- Clamps a turbocharger's compressor wheel on its shaft with 12 kN, tightened to 18 N m.
- Shaft: M8 × 1 left-hand, threaded from 1.5 mm below the wheel's nose face to 9.5 mm above it. The shaft's end should stay visible.
- Wheel: aluminium nose, 14 mm across, with an 8.5 mm bore. Pressure on it at most 150 MPa.
- It spins at 103,000 rpm in the middle of the air inlet, so it mustn't stand out beyond the nose. Leave some metal that can be ground for the final balance.
- A socket from the front is the only way in.
- 400 a year.

Pressure on the aluminium sets the foot. A 14 mm flange bears on 97 mm², or 123 MPa; without it, the 11 mm points alone would bear on about 56 mm² and press with over 210 MPa. The flange, 1.5 mm thick, also gives the metal to grind for balance.

Above it stand twelve points, 11 mm across flats. They fit a slim socket and stay inside the nose's diameter, and their even spacing keeps the nut balanced. They end at 6 mm, below a plain round top.

The nut is 8 mm high, so the shaft shows 1.5 mm. The thread is sheared by about 12,000 / (π × 8 × 8 × 0.85) = 70 MPa, which 303 stainless carries. That grade also cuts freely. The nut is turned and tapped on the bar, its points are milled, and after parting off the seat is ground square, since a tilted seat would bend the shaft.

The model, in CadQuery:

```python
"""Shaft nut."""

import math

import cadquery as cq

NOSE_R = 7
THREAD_D = 8
NUT_FLANGE_T, NUT_AF, NUT_CORNER_R, NUT_POINTS_H, NUT_H = 1.5, 11, 6.4, 6, 8  # at 18 N m it clamps with 12 kN


def turned(points):
    """The outline revolved about z."""
    return cq.Workplane("XZ").polyline(points).close().revolve(360, (0, 0, 0), (0, 1, 0))


NUT = [(0, 0), (NOSE_R, 0), (NOSE_R, NUT_FLANGE_T), (NUT_CORNER_R, NUT_FLANGE_T), (NUT_CORNER_R, NUT_POINTS_H - 0.8),
       (NUT_AF / 2 - 0.1, NUT_POINTS_H), (NUT_AF / 2 - 0.1, NUT_H - 0.4), (NUT_AF / 2 - 0.5, NUT_H), (0, NUT_H)]


def nut_points():
    hexagon = cq.Workplane("XY").polygon(6, NUT_AF / math.cos(math.radians(30))).extrude(NUT_H)
    return hexagon.union(hexagon.rotate((0, 0, 0), (0, 0, 1), 30))


nut = (
    cq.Workplane("XY")
    .circle(NOSE_R)
    .extrude(NUT_FLANGE_T)
    .union(nut_points())
    .intersect(turned(NUT))
    .faces(">Z")
    .workplane(origin=(0, 0, NUT_H))
    .hole(THREAD_D)
)

result = nut
```
